Each end of a stage organ is a black-painted plywood cheek, and a decorative layer on its outer face should give the look of a traditional wooden console while leaving a good part of the black in view. The cheek's outline, in mm from the lower key fronts (x back) and the stand (z up), has a flat bottom at z 5 from x 8 to 400, a rear edge bowed out by 11, and a flat top at z 165 from x 400 to 305. From there an arc falls to a nose at x −6, z 72. The nose is rounded to 18 and the other corners to 11. The layer carries no load but gets knocked in transport, and the whole instrument may be 1,100 wide, of which 988 is taken without it. Two per instrument make 1,200 a year.

A thin layer is enough, because the cheek behind it does the carrying. I choose 3 mm plywood with teak veneer, cut on a router, varnished and glued over its whole face. Two of them add 6 mm to the width.

The outline follows the cheek exactly, so no step shows round the edge. A notch, open to the rear, uncovers the black paint from z 46 to z 119. Its upper edge runs flat from the back to x 305 and then falls in an arc, echoing the top of the cheek. The wood that remains is a solid front with two arms, about 41 and 46 mm high, which are wide enough to handle before gluing.

The notch's inner corners have an 8 mm radius, which a router cutter can follow, and the arms' outer tips at the notch are rounded to 4 mm. The piece is flat and square-edged, so with both faces veneered it can be turned over to fit either end.

The part in FreeCAD (millimetres):

```python
"""Facing, lying flat: x runs back from the lower key fronts, y is the height above the stand, z the thickness."""

import FreeCAD as App
import Part
from FreeCAD import Vector

FACING_T = 3
CHEEK_BOTTOM, CHEEK_TOP, CHEEK_FRONT, CHEEK_REAR, CHEEK_BULGE = 5, 165, 8, 400, 11
NOSE, CROWN_X = (-6, 72), 305
NOTCH_BOTTOM, NOTCH_TOP, NOTCH_FRONT, NOTCH_NOSE = 46, 119, 101, (95, 76)


def crown_arc(start, end):
    """Arc that leaves start level, towards the front, and drops to end."""
    dx, dy = end.x - start.x, start.y - end.y
    radius = (dx**2 + dy**2) / (2 * dy)
    centre = start - Vector(0, radius, 0)
    middle = (start - centre) + (end - centre)
    middle.normalize()
    return Part.Arc(start, centre + middle * radius, end).toShape()


def plate(edges):
    return Part.Face(Part.Wire(edges)).extrude(Vector(0, 0, FACING_T))


def fillet_corners(shape, radius, chosen):
    """Round the upright edges whose centre passes the chosen test."""
    edges = [
        e for e in shape.Edges
        if e.BoundBox.ZLength > FACING_T / 2 and chosen(e.CenterOfMass)
    ]
    return shape.makeFillet(radius, edges)


nose = Vector(*NOSE)
bottom_rear = Vector(CHEEK_REAR, CHEEK_BOTTOM, 0)
top_rear = Vector(CHEEK_REAR, CHEEK_TOP, 0)
crown = Vector(CROWN_X, CHEEK_TOP, 0)
bulge = Vector(CHEEK_REAR + CHEEK_BULGE, (CHEEK_BOTTOM + CHEEK_TOP) / 2, 0)

outline = plate(
    Part.makePolygon([nose, Vector(CHEEK_FRONT, CHEEK_BOTTOM, 0), bottom_rear]).Edges
    + [
        Part.Arc(bottom_rear, bulge, top_rear).toShape(),
        Part.makeLine(top_rear, crown),
        crown_arc(crown, nose),
    ]
)
outline = fillet_corners(outline, 18, lambda c: c.x < NOSE[0] + 1)
outline = fillet_corners(
    outline, 11, lambda c: c.y < CHEEK_BOTTOM + 1 or c.x > CHEEK_REAR - 1
)

rear = CHEEK_REAR + 2 * CHEEK_BULGE
notch_nose = Vector(*NOTCH_NOSE)
notch_crown = Vector(CROWN_X, NOTCH_TOP, 0)
notch = plate(
    Part.makePolygon([
        notch_nose,
        Vector(NOTCH_FRONT, NOTCH_BOTTOM, 0),
        Vector(rear, NOTCH_BOTTOM, 0),
        Vector(rear, NOTCH_TOP, 0),
        notch_crown,
    ]).Edges
    + [crown_arc(notch_crown, notch_nose)]
)
notch = fillet_corners(notch, 8, lambda c: c.x < NOTCH_FRONT + 1)

# the two corners where the notch opens through the bulged rear edge
facing = fillet_corners(
    outline.cut(notch), 4, lambda c: c.x > CHEEK_REAR + CHEEK_BULGE / 2
)

result = facing
Part.show(result)
```
